This is the lower half of a hand-operated cable clamp, 24,000 a year. Datum: the top of the shelf it snaps into, at the middle of its opening; x across the cable, y along it, z up.

The opening is 7 (x) by 3.5 (y) in coated sheet 1.35 thick, with 11.6 free below the top. The next row of clamps is 8.5 away in y, and the next cable's centre 17.5 away in x.

A strap 4.4 wide closes over the cable. It turns on pins of 2.2, 5.8 long over both ends, at x 7.2, z 7.3, and swings 110° open, where its heel needs a stop at x 9.5, z 4.6. Its ratchet teeth, 0.55 high, run at radius 12.6 about the pins and must be held near x -5, z 10.4, until a finger lets go of them with well under 40 N.

Cables are 5.5 to 8.5 mm; a tug along them reaches 30 N. Indoors, 0 to 50 °C.

A spring, a hinge and a snap foot in one piece, 24,000 times a year, means injection moulding. PA6 is tough enough for the snaps.

The cradle has a 4.5 radius, so the thickest cable drops in, and two small studs bite the jacket. Behind it, cheeks 1.15 thick stand on both sides of a 4.7 lane for the strap. The pins snap down ramps into closed 2.4 eyes, 0.55 deep each side, so the opening stop can't lever them out.

The pawl is an upright arm, 1.1 thick and 7 wide. Its tooth sits 9.1 above the root. Passing a 0.55 tooth strains it 1.5 x 1.1 x 0.55 / 9.1² = 1.1%, and takes 3.4 N at the tooth at 2,000 MPa. A lever leaning outward takes the fingertip; pressed straight down, 2 outside the arm's middle, it lets go at about 12 N, well under 40 N.

Below, an arrowhead foot 10.5 deep has two sprung wings. Their barbs catch 0.7 under the sheet, with 0.2 of play. One slide in the mould forms the strap's lane.

CAD program (CadQuery, mm):

```python
"""Clamp body."""

from math import atan2, cos, degrees, hypot, radians, sin, tan
import cadquery as cq

T = 1.2
COATS = 0.15
SEAT_L = 7
CLAMP_W, CLAMP_END, CLAMP_BASE, CHEEK_H, DRAFT = 7, 9.5, 1.3, 9.8, 0.6
CRADLE_R = 4.5
CRADLE_FLOOR = 3.8
CRADLE_RIM = 5.5
HINGE_X = 7.2
HINGE_Z = 7.3
EYE_D = 2.4
RAMP_W = 0.65
RAMP_H = 1
LANE_W = 4.7
FIN_H = 13
STUD_R = 0.5
STUD_ANGLES = (-8, 20)
TAIL_X, LANE_X = -1.6, 2  # where the room for the ratchet ends, and that for the knuckle begins
RACK_R = 12.6
CLICK = 4
FIRST_TOOTH = 162
UNDERCUT = 0.7  # degrees about the hinge for each mm of tooth, so that a pull draws the pawl in
PAWL_X = -6.3
PAWL_T = 1.1
PAWL_TOOTH = 1.8
LEVER = ((-6.9, 7), (-8.9, 10))
BACK_H = 4.6
BACK_T = 1.2
FOOT_T, FOOT_L, POST_W, WING_T, BARB = 3.2, 10.5, 2, 1.2, 0.7  # snap foot
FOOT_PLAY, BARB_DROP = 0.2, 0.2  # room under the coated shelf; a barb slopes down by as much as its tip rises when pressed in


def at_hinge(radius, angle):
    return HINGE_X + radius * cos(radians(angle)), HINGE_Z + radius * sin(radians(angle))


def flank(angle, height):
    """A point on the holding flank of the ratchet tooth at this angle."""
    return at_hinge(RACK_R + height, angle - UNDERCUT * height)


def flared(x, z, length, width, height, flare):
    """A block that stands on z and widens by the flare on each side toward its top."""
    return (
        cq.Workplane("XY", origin=(x, 0, z))
        .rect(length, width)
        .workplane(offset=height)
        .rect(length + 2 * flare, width + 2 * flare)
        .loft()
    )


def strap_lane():
    """The room for the strap in the clamp's body, open upward: a pocket for the ratchet, one that lets the cheeks spring, and the window over it."""
    # ramps that lead the pins in
    lane = flared(HINGE_X, CHEEK_H - RAMP_H, EYE_D - RAMP_W, LANE_W, RAMP_H, RAMP_W)
    slope = tan(radians(DRAFT))
    for left, right, floor in (
        (-CRADLE_R, TAIL_X, CLAMP_BASE),
        (CRADLE_R - 1, CLAMP_END - BACK_T, CLAMP_BASE),
        (LANE_X, CLAMP_END + 1, BACK_H),
    ):
        width = LANE_W - 2 * (HINGE_Z - floor) * slope
        lane = lane.union(flared((left + right) / 2, floor, right - left, width, 2 * FIN_H, 2 * FIN_H * slope))
    return lane


engaged = FIRST_TOOTH + CLICK - 0.1
tip, heel = flank(engaged, 0.05), flank(engaged, PAWL_TOOTH)
under, fork, post = -T - COATS - FOOT_PLAY, 2.2 - FOOT_L, POST_W / 2
root, step, neck, reach = post + 0.6, SEAT_L / 2, SEAT_L / 2 - COATS, SEAT_L / 2 + BARB

side = (
    cq.Sketch()
    # base, cradle, hinge cheeks and the pawl's stem
    .polygon([
        (PAWL_X - PAWL_T, 0), (CLAMP_END, 0), (CLAMP_END, CHEEK_H), (CRADLE_R, CHEEK_H),
        (CRADLE_R, CRADLE_FLOOR + CRADLE_R), (0, CRADLE_RIM), (-CRADLE_R, CRADLE_RIM), (-CRADLE_R, CLAMP_BASE),
        (PAWL_X, CLAMP_BASE), (PAWL_X, FIN_H), (PAWL_X - PAWL_T, FIN_H), (PAWL_X - PAWL_T, 0),
    ])
    .vertices(cq.selectors.BoxSelector((CRADLE_R - 1, CHEEK_H - 0.1, -1), (CLAMP_END + 1, CHEEK_H + 0.1, 1)))
    .fillet(1)
    .reset()
    .vertices(cq.selectors.NearestToPointSelector((PAWL_X, CLAMP_BASE, 0)))
    .fillet(0.4)
    .reset()
    .push([(0, CRADLE_FLOOR + CRADLE_R)])
    .circle(CRADLE_R, mode="s")
    .reset()
    # the pawl's tooth
    .polygon([heel, tip, (heel[0], heel[1] + PAWL_TOOTH), heel])
    .clean()
)

# each half narrows from the middle to its flat side
middle = side.faces().val().outerWire()
flat = middle.offset2D(-CLAMP_W / 2 * tan(radians(DRAFT)), "intersection")[0]
half = cq.Solid.makeLoft([middle, flat.moved(cq.Location((0, 0, CLAMP_W / 2)))])

# the pawl's release lever
(lever_x0, lever_z0), (lever_x1, lever_z1) = LEVER
lever = (
    cq.Workplane("XZ", origin=((lever_x0 + lever_x1) / 2, 0, (lever_z0 + lever_z1) / 2))
    .slot2D(
        hypot(lever_x1 - lever_x0, lever_z1 - lever_z0) + PAWL_T,
        PAWL_T,
        degrees(atan2(lever_z1 - lever_z0, lever_x1 - lever_x0)),
    )
    .extrude(CLAMP_W / 2, taper=DRAFT)
)
body = (
    cq.Workplane(obj=half.moved(cq.Plane.named("XZ").location))
    .union(lever)
    .mirror("XZ", union=True)
)

body = body.cut(strap_lane())
body = body.cut(
    cq.Workplane("XZ", origin=(HINGE_X, 0, HINGE_Z)).circle(EYE_D / 2).extrude(CLAMP_W, both=True)
)

# studs that bite the cable's jacket
studs = (
    cq.Workplane("XY")
    .pushPoints([
        (CRADLE_R * sin(radians(a)), 0, CRADLE_FLOOR + CRADLE_R * (1 - cos(radians(a))) - 0.15)
        for a in STUD_ANGLES
    ])
    .sphere(STUD_R)
)
body = body.union(studs)

# arrowhead foot: its wings spring out under the shelf, and their stepped tips bear on the seat's ends
outline = [
    (post, -FOOT_L), (root + WING_T, fork), (reach, under - BARB_DROP - 0.5), (reach, under - BARB_DROP), (step, under),
    (step, under + 0.45), (step - WING_T, under + 0.45), (root, fork), (post, fork), (post, -0.4), (neck, -0.4), (neck, 0.5),
]
foot = (
    cq.Workplane("XZ")
    .polyline(outline + [(-x, z) for x, z in reversed(outline)])
    .close()
    .extrude(FOOT_T / 2, both=True)
)

result = body.union(foot)
```
